When a circuit breaker pole opens a fault of up to 100 kA, a stack of eleven plates must draw in the arc, split it into short arcs and cool it, while the gas escapes between them. The plates sit at 4.6 mm pitch between two fibre walls, each 2 mm thick, with 51.2 mm between their inner faces, in a chamber 58 mm wide; the plates hold the walls together, and the fibre needs at least 3 mm between any two slots. The stack leans: each plate sits 1 mm farther from the vent sheet than the one before it. Measured from the edge that faces the contacts, there is 28 mm of depth before the vent sheet at the plate nearest to it. The moving contacts' horns, 30.6 mm wide in all, sweep past up to 3.5 mm inside that edge. With four poles in a breaker and 10,000 breakers a year, we need 440,000.

Steel is the working material here: the arc's own magnetic field pulls it toward the plate and into the notch. The plate is blanked from 3 mm DC01, which leaves 1.6 mm between plates for the gas, and nickel plated against rust.

The notch is 36 mm wide at the mouth, so the horns pass with about 2 mm on each side. From 33 mm wide at 6 mm depth it closes to 4 mm at 14 mm, which leads the arc to the middle. Behind it, 13 mm of solid steel takes up heat. At 27 mm deep, the plate clears the vent sheet.

Each side has one 6 mm tab that passes through the wall and is staked over outside it. The two tabs sit at different depths, and every other plate is turned over. With all tabs in line, only 1.6 mm of fibre would remain between slots; staggered, it is at least 3.5 mm.

The part in CadQuery (millimetres):

```python
"""Arc plate. Every other plate is turned over, which staggers the tabs."""

import cadquery as cq

SIDES = (-1, 1)
CHUTE_X, PLATE_T, PLATE_L, FIBRE, PLATE_TABS = 25.6, 3, 27, 2, ((6.5, 12.5), (17, 23))

staked = True

half = [(2, 14), (16.5, 6), (18, 0), (CHUTE_X, 0), (CHUTE_X, PLATE_L)]
plate = (
    cq.Workplane("XY")
    .polyline(half + [(-x, u) for x, u in half[::-1]])
    .close()
    .extrude(PLATE_T / 2, both=True)
    .edges("|Z")
    .fillet(1.5)
)

for s, (low, high) in zip(SIDES, PLATE_TABS):
    middle = (low + high) / 2
    tab = cq.Workplane("XY", origin=(s * (CHUTE_X + (FIBRE + 0.8) / 2), middle, 0)).box(
        FIBRE + 0.8, high - low, PLATE_T
    )
    plate = plate.union(tab)
    if staked:
        head = cq.Workplane("XY", origin=(s * (CHUTE_X + FIBRE + 0.4), middle, 0)).box(
            2 * 0.4, high - low + 2 * 0.6, PLATE_T
        )
        plate = plate.union(head)

result = plate
```
